A robot joint passes its leads through the middle of its motor shaft. The shaft turns at up to 2,000 rpm while the leads turn slowly with the output, so something must keep them apart. The same piece carries the magnet ring that tells the output's angle.

Along the axis, from the joint's output face:
- The output flange has a 15 mm JS7 bore from 5 to 14 mm, with a 13 mm step below it.
- The motor shaft has a 16 mm bore from 41 to 141.5 mm.
- The magnet ring, 15.04 mm bore, sits from 142 to 144.5 mm; a circuit board begins 1.5 mm above it.

The bundle is 9 mm across. Nothing magnetic may sit inside the ring. Loads are slight, but the piece mustn't creep in the flange or touch the shaft. 120 a year.

Between a 9 mm bundle and a 16 mm spinning bore there is room for a thin tube: 15 mm outside and 12.5 mm inside. That leaves 0.5 mm all round to the shaft, and a wall of 1.25 mm that can still be turned and pressed.

It is 139.5 mm long. The lower end stands on the flange's step at 5 mm, and the upper end is flush with the magnet ring at 144.5 mm, so it stays 1.5 mm under the board.

The flange alone holds it. The lowest 9 mm is turned 0.03 mm larger, to js6, for a press fit, and the seat then runs down to 15 mm for the rest of the length. The magnet ring has 0.04 mm of play for adhesive.

Stainless 304 is practically non-magnetic, so it doesn't short the ring's field as plain steel would, and it is stiff enough to run straight over this length. Chamfers of 0.3 mm on the outside at both ends lead the tube into the flange and the ring onto the tube.

Both inner edges have a smooth radius of 0.5 mm. The leads rub on them as the joint turns, and the tube's bore stands 0.25 mm inside the flange's 13 mm bore, so sharp edges would wear through the insulation. The radius opens the tube to 13.5 mm at its end faces, so at the flange the leads meet a curve and no corner.

CAD program (OpenSCAD, mm):

```openscad
// Large cable tube. Turns with the output: it shields the cable from the motor shaft and carries the output encoder's ring.

$fn = 96;

PRESS = 0.03;
reducer_z = [16, 50];
stator = [100, 60, 40];
bearing = [25, 47, 12, 32];  // bore, outside, width, over the inner ring
OUTPUT_Z = 11;
CABLE_TUBE = 15;
SHIELD_T = 8;

bearing_z = reducer_z[1] + 2;
floor_top = bearing_z + bearing[2];
stator_z = floor_top + 3;
shield_z = stator_z + stator[2] + 5;
deck = shield_z + SHIELD_T;  // carries brake and board

RING_UP = 24.5;

top = deck + RING_UP;
low = OUTPUT_Z - 6;

bore_r = (CABLE_TUBE - 2.5) / 2;
tube_r = CABLE_TUBE / 2;
press_r = (CABLE_TUBE + PRESS) / 2;
chamfer = 0.3;
fillet = 0.5;  // the leads rub on both inner edges

function arc(x, y, r, from, to, steps = 16) =
    [for (i = [0 : steps]) let (a = from + (to - from) * i / steps) [x + r * cos(a), y + r * sin(a)]];

module tube() {
    rotate_extrude()
        polygon(concat(
            arc(bore_r + fillet, low + fillet, fillet, 180, 270),
            [
                [press_r - chamfer, low],
                [press_r, low + chamfer],
                [press_r, OUTPUT_Z + 3],
                [tube_r, OUTPUT_Z + 4],
                [tube_r, top - chamfer],
                [tube_r - chamfer, top]
            ],
            arc(bore_r + fillet, top - fillet, fillet, 90, 180)
        ));
}

tube();
```
